- Upright swivel axis of the front caster on a floor robot.
- Heights from the lower end of the chassis bearing:
  - bearing: plain bore of 4.12 mm in ABS, from 0 to 18, running dry; its mouths are chamfered to 4.92 mm, over 0.6 mm at the lower end and 0.4 at the upper;
  - caster fork: moulded bore of 3.98 mm in acetal, from -9 to 0, widening by 0.2 mm over the last 1.6 at each end, fixed to the stem;
  - wires cross 3.5 mm above the bearing's upper end.
- A bought ring of 0.4 mm spring wire, 4.5 mm outside when free, keeps the stem in. A firm pull must squeeze it through the bore, so the user can clean out hair.
- Worst load: 10 N from ahead, all that the drive wheels can push, 26 mm below the bearing, when the caster meets a sill.
- Damp floors. 100,000 a year.

Both bores call for a 4 mm pin: 0.12 mm of play in the chassis and a 0.02 mm press in the fork. The sill bends it with 10 x 26 = 260 N mm at the bearing's mouth. Over a section modulus of 6.3 mm³ that is 41 MPa, light work for plain C10C steel.

The stem is 29.4 mm long. It fills the fork's 9 mm, passes the bearing's 18 and ends 2.4 above it, below the wires.

A plain stem wouldn't surely hold the fork. A moulded bore can come out 0.05 mm wide, which is more than the 0.02 mm of press, and the user's pull would then take the fork and leave the stem in the chassis. So the stem has a knurl that stands 0.15 mm proud, from -7 to -2, where it bites in the fork and stays out of the bearing. Even in so wide a bore, 4.03 mm, its 4.3 mm over the ridges bite 0.13 mm deep all round.

The wire ring sits in a groove just at the bearing's upper end. Its floor is 3.2 mm across. Inside the bore that leaves 0.46 mm of depth for the 0.4 mm wire, so the ring can sink in and let the stem out.

At this volume I cut it from wire and form both chamfered ends in one blow, which wastes almost no steel. The groove and the knurl are rolled, and zinc plating keeps off rust.

The model, in CadQuery:

```python
"""Caster stem. z is the height above the floor; the bearing's lower end lies at z = 32."""

import cadquery as cq

STEM_BOSS_Z = 50.0
STEM_D = 4.0
STEM_Z = 23.0

CLIP = (3.2, 4.5, 0.4)  # groove, outside, wire
CLIP_Z, STEM_TOP_Z = STEM_BOSS_Z - 0.1, STEM_BOSS_Z + 2.4
KNURL_Z, KNURL_H, RIDGES = (STEM_Z + 2, STEM_Z + 7), 0.15, 22  # within the fork, clear of the bearing

r, groove = STEM_D / 2, CLIP[0] / 2
stem = (
    cq.Workplane("YZ")
    .polyline([
        (0, STEM_Z), (r - 0.4, STEM_Z), (r, STEM_Z + 0.4), (r, CLIP_Z), (groove, CLIP_Z), (groove, CLIP_Z + CLIP[2] + 0.05),
        (r, CLIP_Z + CLIP[2] + 0.05), (r, STEM_TOP_Z - 0.4), (r - 0.4, STEM_TOP_Z), (0, STEM_TOP_Z)
    ])
    .close()
    .revolve(360, (0, 0), (0, 1))
)

# the rolled knurl's ridges, which bite in the fork
ridge = (
    cq.Workplane("XY", origin=(0, 0, KNURL_Z[0]))
    .polyline([(r - 0.1, -KNURL_H - 0.1), (r + KNURL_H, 0), (r - 0.1, KNURL_H + 0.1)])
    .close()
    .extrude(KNURL_Z[1] - KNURL_Z[0])
)
for i in range(RIDGES):
    stem = stem.union(ridge.rotate((0, 0, 0), (0, 0, 1), i * 360 / RIDGES))

result = stem
```
